- Output flange of a welding robot's last axis; tools are bolted to it and changed often.
- Datum: centre of the tool face.
- Tool side, to ISO 9409-1-40-4-M6: 50 h8 rim, 25 H7 recess, four M6 on a 40 mm circle at 45°, one 6 H7 dowel hole on that circle at 0°.
- Reducer side: output face 14 mm behind the tool face, 40 mm across, with six M3 threads on an 18 mm circle, 8 mm deep. The fixed housing begins 3 mm behind that face.
- The reducer's output has an 8 mm central hole that opens to its grease; none may escape.
- Load: 6 kg with its centre 50 mm ahead and 50 mm off axis; torque peaks of 23 N·m.
- A zero mark for a 3 mm gauge pin is needed on the rim.
- 400 a year.

Only 2 mm of metal remain between the dowel hole and the 50 mm rim, and the M6 threads see many tool changes. That calls for steel, so the flange is turned from C45 bar. Rim, recess and tool face are cut in one chucking and therefore run true to each other.

The six M3 screws have to lie under the tool's spigot. The recess is 6 mm deep, and each screw is sunk another 3.5 mm in its floor, which keeps the heads clear. Below them 4.5 mm of steel is clamped.

On the back, a 2 mm lip fits round the reducer's 40 mm output and centres the flange. It stops 1 mm short of the fixed housing. In the middle a round seat 12 mm wide and 1.1 mm deep takes an O-ring of 9 × 1.5 mm, which is squeezed round the 8 mm hole and keeps the grease in.

The model, in FreeCAD:

```python
"""Tool flange."""

import FreeCAD as App
import Part
from FreeCAD import Vector
import math

WRIST_LENGTH = 114
CLEAR = {3: 3.4, 4: 4.5, 5: 5.5, 6: 6.6, 8: 9, 10: 11, 12: 13.5, 16: 18}


def polar(radius, angle):
    return radius * math.cos(math.radians(angle)), radius * math.sin(math.radians(angle))


def ring(pitch_circle, count, start=0):
    return [polar(pitch_circle / 2, start + k * 360 / count) for k in range(count)]


def spots(shape, points, z=0):
    return [shape.translated(Vector(x, y, z)) for x, y in points]


def cylinder(d, bottom, top):
    return Part.makeCylinder(d / 2, top - bottom, Vector(0, 0, bottom))


def tapped(d, depth):
    return cylinder(d, -depth - 0.5, 0.5)


def passing(d, depth, sink):
    return cylinder(CLEAR[d], -depth - 0.5, 0.5).fuse(cylinder(sink[0], 0, sink[1])).removeSplitter()


def reamed(d, depth):
    core, deep = d - 0.08, depth + 1
    tip = core / 2 * math.tan(math.radians(20))
    point = Part.makeCone(0, core / 2, tip, Vector(0, 0, -deep - tip))
    return cylinder(d, -depth, 0.5).multiFuse([cylinder(core, -deep, -depth), point]).removeSplitter()


def circles(shape, d, z):
    """The round edges of diameter d at height z."""
    return [e for e in shape.Edges
            if isinstance(e.Curve, Part.Circle)
            and abs(e.Curve.Radius - d / 2) < 1e-4 and abs(e.Curve.Center.z - z) < 1e-4]


# strain wave reducer, unit size 14, 50 to 1, 7 N m
WAVE_OUTPUT, WAVE_FLANGE_TO, WAVE_TAPS = 40, 32, (18, 6)

NOSE_FACE = 64
J6_SPACER = 4
J6_UNIT_Z = -NOSE_FACE - J6_SPACER - WAVE_FLANGE_TO
J6_PIN = 3  # at the zero of the last axis a gauge's pin enters the rim radially, opposite the dowel hole
FLANGE_T = WRIST_LENGTH + J6_UNIT_Z
TOOL_SCREWS, TOOL_DOWEL, TOOL_RECESS, TOOL_DEEP, TOOL_RIM = ring(40, 4, 45), [(20, 0)], 25, 6, 50  # ISO 9409-1-40-4-M6
TOOL_SINK = (6, 3.5)  # the heads of the reducer's screws lie below the floor of the recess
TOOL_RING, TOOL_CORD, TOOL_SEAT_DEEP = 9, 1.5, 1.1  # an O-ring round the hole in the reducer's output keeps the grease in
TOOL_SEAT_D, TOOL_SEAT_FLOOR = TOOL_RING + 2 * TOOL_CORD, TOOL_SEAT_DEEP - FLANGE_T
BOTTOM = -FLANGE_T - 2

piece = cylinder(TOOL_RIM, BOTTOM, 0)
piece = piece.cut(cylinder(TOOL_RECESS, -TOOL_DEEP, 0))
piece = piece.cut(cylinder(WAVE_OUTPUT, BOTTOM, -FLANGE_T))
piece = piece.cut(cylinder(TOOL_SEAT_D, -FLANGE_T, TOOL_SEAT_FLOOR))
piece = piece.makeChamfer(0.5, circles(piece, TOOL_RIM, BOTTOM) + circles(piece, TOOL_RIM, 0) + circles(piece, TOOL_RECESS, 0))
piece = piece.makeChamfer(0.4, circles(piece, WAVE_OUTPUT, BOTTOM))

TOOL_HOLES = [*spots(passing(3, FLANGE_T - TOOL_DEEP - TOOL_SINK[1], TOOL_SINK), ring(*WAVE_TAPS), -TOOL_DEEP - TOOL_SINK[1]),
              *spots(tapped(6, FLANGE_T + 2), TOOL_SCREWS),
              *spots(reamed(6, 6), TOOL_DOWEL)]
TOOL_MARK = reamed(J6_PIN, 3).rotated(Vector(0, 0, 0), Vector(0, 1, 0), -90).translated(Vector(-TOOL_RIM / 2, 0, -FLANGE_T / 2))

for hole in [*TOOL_HOLES, TOOL_MARK]:
    piece = piece.cut(hole)

result = piece.removeSplitter()
Part.show(result)
```
